The driver's seat stands on a lid over the battery bay; this is that lid. Datum: the hinge axis at the front, on the centre line. The plate's underside lies 5 mm above it.

Fixings, as distance behind the axis and sideways:
- hinges, M6: 28 mm; ±137 and ±163
- seat, M8: 151 and 436 mm; ±140
- gas-spring bracket, M6: 60 and 136 mm; 192 on the left
- seat switch's lead, 14 mm grommet: 86 mm; 0

Rubber feet, glued underneath at ±250 mm, stand on ledges. Side walls are at ±266 mm. A tank stands 582 mm behind, with a recess ±197 mm wide that runs to 656 mm, and the batteries reach into it. Their terminals end 51 mm below the plate.

It carries 1,000 N, doubled when the driver drops into the seat. 2,000 a year.

A flat plate is the thinnest lid, and it lets the seat's slides bolt straight to its top, and the hinges and the bracket to its underside. It is laser-cut and powder-coated.

Each slide brings 500 N down 110 mm inside the feet, which is 55 N m. If only the 285 mm between the seat's bolts carries it, 3 mm of thickness gives 427 mm³ and 129 MPa. A driver who drops into the seat doubles that to 258 MPa, above the yield of S235, so I take S355. Sharing the load over its whole length, the plate sags about 6 mm, and about 12 mm when the driver drops into the seat, still far from the terminals.

The outline is 520 mm wide, 6 mm clear of each wall. At the rear it narrows to a tongue of 376 mm, which enters the tank's recess and covers nearly all that is left of the batteries. The corners are rounded to 10 mm.

The model, in FreeCAD:

```python
"""Seat plate, in the machine's coordinates: the hinge axis runs along x at y = 214, z = 807; +y is to the rear, +x to the left."""

import FreeCAD as App
import Part
from FreeCAD import Vector

SKIN = 3
SEAT_Z = 815
SEAT_X = 260
SEAT_HINGE = (214, 807)
STRUT_HEAD = (312, 756)


def paired(half):
    """A symmetric polygon from its +u half."""
    return [*half, *[(-p[0], *p[1:]) for p in reversed(half) if p[0]]]


def holes(places, diameter, depth):
    """Round holes down the z of each place."""
    return [Part.makeCylinder(diameter / 2, depth, at - Vector(0, 0, depth)) for at in places]


def pair(u):
    return (u, -u)


SEAT_WAY = Vector(0, 300, SEAT_Z)
SEAT_HINGES = [Vector(x, *SEAT_HINGE) for x in pair(150)]
HINGE_LEAF_HOLES = [Vector(u, 28, 5) for u in pair(13)]
SEAT_HINGE_SCREWS = [at + hole + Vector(0, 0, SKIN) for at in SEAT_HINGES for hole in HINGE_LEAF_HOLES]
STRUT_SCREWS = [Vector(192, y, SEAT_Z) for y in (STRUT_HEAD[0] - 38, STRUT_HEAD[0] + 38)]
SEAT_BOLTS = [Vector(x, y, SEAT_Z) for x in pair(140) for y in (365, 650)]

corners = [Vector(x, y, SEAT_Z - SKIN) for x, y in paired([(SEAT_X, SEAT_HINGE[0]), (SEAT_X, 788), (188, 788), (188, 850)])]
plate = Part.Face(Part.makePolygon([*corners, corners[0]])).extrude(Vector(0, 0, SKIN))
plate = plate.makeFillet(10, [e for e in plate.Edges if e.BoundBox.ZLength > SKIN / 2])

result = plate.cut(
    holes(SEAT_HINGE_SCREWS + STRUT_SCREWS, 6.6, SKIN)
    + holes(SEAT_BOLTS, 9, SKIN)
    + holes([SEAT_WAY], 14, SKIN)
)
Part.show(result)
```
